- Joins one tube of a driven rear axle to the side of its gearbox.
- The gearbox has a machined face, square to the axle, with eight M8 threads evenly spaced on a 94 mm circle.
- The axle tube is 60 mm outside. Its end is turned to 56.95 mm where it passes through this piece, and the shoulder can be placed to suit.
- Over a pothole the joint may have to pass a bending moment of 1.3 kN m.
- Tube and flange become one before the final machining, and the finished face must be square to the axle.
- Underside of a vehicle, wet and salty. 400 a year.

The eight screws share the moment: the most heavily loaded one sees about 4 x 1,300 / (8 x 0.094) = 6.9 kN, less than half of what an M8 of class 8.8 is tightened to. The joint stays shut.

A ring this simple is laser-cut from S235 plate with its bore and all eight 9 mm holes, so nothing is drilled. At 120 mm across, it leaves 8.5 mm of metal outside each hole. The 57.2 mm bore slips over the tube's end with 0.25 mm to spare and stops against the shoulder.

Welding will tilt and dish the plate. It therefore starts at 8 mm and is faced to 7 on the finished weldment, square to the axle. That cut also cleans the face that meets the gearbox.

The model, in CadQuery:

```python
"""Axle flange."""

import cadquery as cq

AXLE_PCD = 94
AXLE_SCREWS = 8
AXLE_FLANGE_T = 7

SPIGOT_D = 55.95
SPIGOT_STOCK = 1

result = (
    cq.Workplane("XY")
    .circle((AXLE_PCD + 26) / 2)
    .circle((SPIGOT_D + SPIGOT_STOCK + 0.25) / 2)
    .extrude(AXLE_FLANGE_T)
    .faces(">Z")
    .workplane(origin=(0, 0, AXLE_FLANGE_T))
    .polarArray(AXLE_PCD / 2, 180 / AXLE_SCREWS, 360, AXLE_SCREWS)
    .hole(9)
)
```
